- Closes the back of a small servo motor, bolts it to the machine and passes 11 W of winding heat to the machine's plate.
- Datum: centre of the mounting face, z up.
- Machine: four M3 screws on a 20 mm square, 3 to 5 mm deep.
- Motor base: flat underside at z = 9, with a 47.34 mm spigot up to z = 10 and a 49 mm flange above. Four M2 threads at radius 21.3, on the diagonals.
- Circuit board: 45 mm across, z = 3.8 to 5, front edge at y = -20.2. Bays 6.8 mm wide on the diagonals reach in to radius 10.7. Below it, parts hang to z = 1.8 within 5.7 mm of x = 0, and 4 mm screw heads to z = 2.2 at radius 18 (65°, 205°, 335°).
- Socket: 12 mm wide, z = 5 to 8.7, facing -y at y = -20.7.
- Hot chip above (9.5, 0.5): a soft pad, 5 × 6 × 1.5 mm, needs 0.35 mm of squeeze.
- Torque 0.5 N m, tilting moment 0.3 N m.
- 1,500 a year.

Heat and mounting load both have to get past the board, so four solid ribs, 6 mm wide, rise through its bays to the base at z = 9. They carry the M3 threads, 6 mm long in holes 7.5 mm deep. That leaves 1.5 mm of metal above, and no screw can reach the electronics.

The part is turned from 6061 aluminium, which conducts well, and the room between the ribs is milled. The room is 46 mm across, 0.5 mm clear of the board's round edge. The 1.2 mm floor leaves 0.6 mm under the lowest parts.

A pedestal between two ribs has a shallow pocket with its floor at z = 2.65. The pad there is squeezed from 1.5 to 1.15 mm.

The lip fits round the spigot but stops 0.1 mm short of the flange, so the ribs seat first. In front, a notch and a window 12.8 mm wide let the plug in. Countersinks take the heads of the four M2 screws just below the mounting face.

The part in CadQuery (millimetres):

```python
"""Rear cover."""

import math
import cadquery as cq

BODY_D = 49
EDGE = 0.3  # chamfer of outside edges and lead-ins
BREAK = 0.15  # edge break at seams
M3 = 3
M2_CLEAR = 2.2
SPIGOT_D = 47.4
SPIGOT_H = 1
POST_H = 4
COVER_SCREW_R = 21.3
COVER_SEAT = 9
SEAM = 0.1  # the cover seats inside, not on its lip
COVER_WALL, COVER_FLOOR = 1.5, 1.2
CORNER_R = 2.2
MOUNT_SQUARE = 20
RIB_W = 6  # four ribs rise to the base: they hold the mounting threads and take the winding's heat to the mount
MOUNT_THREAD, MOUNT_DRILLED, M3_CORE = 6, 7.5, 2.5  # blind, so that no screw reaches the board; screws go 3 to 5 deep
NOTCH_W, NOTCH_FLANK = 15.6, 30  # width at the rim, and the flanks' angle
NOTCH_FLOOR, FRONT_WALL, NOTCH_R = 21.6, 1, 4
WINDOW_W, WINDOW_SILL = 12.8, 4.6  # takes a JST ZHR-6 plug
SUNK_HEAD_D = 4.48
HEAD_SUNK = 0.15
BOARD_T = 1.2
BRIDGE_AT = (9.5, 0.5)  # the three-phase bridge chip
THERMAL_PAD, THERMAL_PAD_R, THERMAL_PAD_T, THERMAL_SQUEEZE = (5, 6), 2, 1.5, 0.35
PEDESTAL_W, PEDESTAL_H, NEST_PLAY = 8, 3.2, 0.2  # from rib to rib, with a nest for the thermal pad
BOARD_TOP = COVER_SEAT - POST_H
BOARD_Z = BOARD_TOP - BOARD_T
NEST_Z = BOARD_Z - THERMAL_PAD_T + THERMAL_SQUEEZE
COVER_H = COVER_SEAT + SPIGOT_H - SEAM


def is_room_corner(edge):
    """Whether an upright edge is a sharp corner: these lie outside the ribs' round ends, and off the x axis."""
    at = edge.Center()
    return math.hypot(at.x, at.y) > 16 and abs(at.y) > 1


def cover_room(floor, with_pedestal):
    """The room in the cover: round, with a flat behind the notch and four ribs; lower down, the pedestal crosses it."""
    base = cq.Workplane("XY", origin=(0, 0, floor))
    rib_length = 2 * (COVER_SCREW_R - MOUNT_SQUARE / math.sqrt(2)) + RIB_W
    room = (
        base.circle(BODY_D / 2 - COVER_WALL)
        .extrude(COVER_H)
        .cut(base.center(0, FRONT_WALL - NOTCH_FLOOR - BODY_D / 2).rect(BODY_D, BODY_D).extrude(COVER_H))
        .cut(base.polarArray(COVER_SCREW_R, 45, 360, 4).slot2D(rib_length, RIB_W).extrude(COVER_H))
    )
    if with_pedestal:
        room = room.cut(
            base.center(MOUNT_SQUARE / 2, 0).slot2D(MOUNT_SQUARE + PEDESTAL_W, PEDESTAL_W, 90).extrude(COVER_H)
        )
    return room.edges("|Z").filter(is_room_corner).fillet(CORNER_R)


def notch_corners():
    """The notch round the socket: a flat floor, and flanks that run out past the rim."""
    rim = math.sqrt(BODY_D**2 - NOTCH_W**2) / 2
    across = lambda y: NOTCH_W / 2 + (y - rim) / math.tan(math.radians(NOTCH_FLANK))
    side = [(across(y), -y) for y in (BODY_D / 2 + 1, NOTCH_FLOOR)]
    return side + [(-x, y) for x, y in side[::-1]]


nest = (
    cq.Workplane("XY", origin=(*BRIDGE_AT, NEST_Z))
    .rect(*(side + 2 * NEST_PLAY for side in THERMAL_PAD))
    .extrude(COVER_H)
    .edges("|Z")
    .fillet(THERMAL_PAD_R + NEST_PLAY)
)

notch = (
    cq.Workplane("XY")
    .polyline(notch_corners())
    .close()
    .extrude(COVER_H)
    .edges("|Z")
    .edges(">Y")
    .fillet(NOTCH_R)
)

window = cq.Workplane("XY", origin=(0, -NOTCH_FLOOR, WINDOW_SILL)).box(
    WINDOW_W, WINDOW_W, COVER_H, centered=(True, True, False)
)

cover = (
    cq.Workplane("XY")
    .circle(BODY_D / 2)
    .extrude(COVER_H)
    .faces("<Z")
    .edges()
    .chamfer(EDGE)
    .faces(">Z")
    .workplane(origin=(0, 0, 0))
    .hole(SPIGOT_D, COVER_H - COVER_SEAT)
    .faces(">Z")
    .edges(cq.selectors.RadiusNthSelector(0))
    .chamfer(BREAK)
    .cut(cover_room(PEDESTAL_H, False))
    .cut(cover_room(COVER_FLOOR, True))
    .cut(nest)
    .cut(notch)
    .cut(window)
)

cover = (
    cover.faces("<Z")
    .workplane(origin=(0, 0, 0))
    .rarray(MOUNT_SQUARE, MOUNT_SQUARE, 2, 2)
    .cboreHole(M3_CORE, M3, MOUNT_THREAD, MOUNT_DRILLED)
    .faces("<Z")
    .workplane(origin=(0, 0, 0))
    .polarArray(COVER_SCREW_R, 45, 360, 4)
    .cskHole(M2_CLEAR, SUNK_HEAD_D + 2 * HEAD_SUNK, 90)
)

result = cover
```
